- Stiffens the inner corner between a smart trash can's upright and the canopy that it carries. Both are card cartons, and their faces meet at 90 degrees.
- Two are fitted, each 64 mm from the middle plane.
- Load: if the canopy's front posts give way, its weight with a phone puts 0.4 N m on the corner, shared by both braces.
- A camera looks down from the canopy. Stay within 110 mm of the corner along either face to keep out of its view.
- The ends meet plain card, which must not be pierced.
- Dry room. Two a year.

A strut across the corner turns the moment into a push along its length. I let it meet both faces 85 mm from the corner, inside the 110 mm allowed. Its centreline is then 57 mm from the corner, and each brace carries 400 / 57 / 2 = 3.5 N.

Beech strip, 6 × 2 mm, is light and takes hot glue well. With a modulus of 12,000 N/mm² it buckles in its thin direction at π² × 12,000 × 4 / 120² = 33 N, over nine times the load.

The long side is 120 mm. Both ends are mitred at 45 degrees, so they sit flat on the card and spread the push without piercing it. The outline is flat, and two pieces are laser-cut from 2 mm sheet in one go.

The model, in FreeCAD:

```python
"""Brace."""

import math

import FreeCAD as App
import Part
from FreeCAD import Vector

BRACE_LEG = 85
BRACE_W = 6
BRACE_T = 2


def cos(angle):
    return math.cos(math.radians(angle))


def brace_outline():
    """Its long side runs along x; both ends are mitred."""
    half = BRACE_LEG * cos(45)
    points = [
        Vector(-half, 0, 0),
        Vector(half, 0, 0),
        Vector(half - BRACE_W, BRACE_W, 0),
        Vector(BRACE_W - half, BRACE_W, 0),
    ]
    return Part.Face(Part.makePolygon(points + points[:1]))


sketch = brace_outline()
t = BRACE_T

result = sketch.extrude(Vector(0, 0, t))
Part.show(result)
```
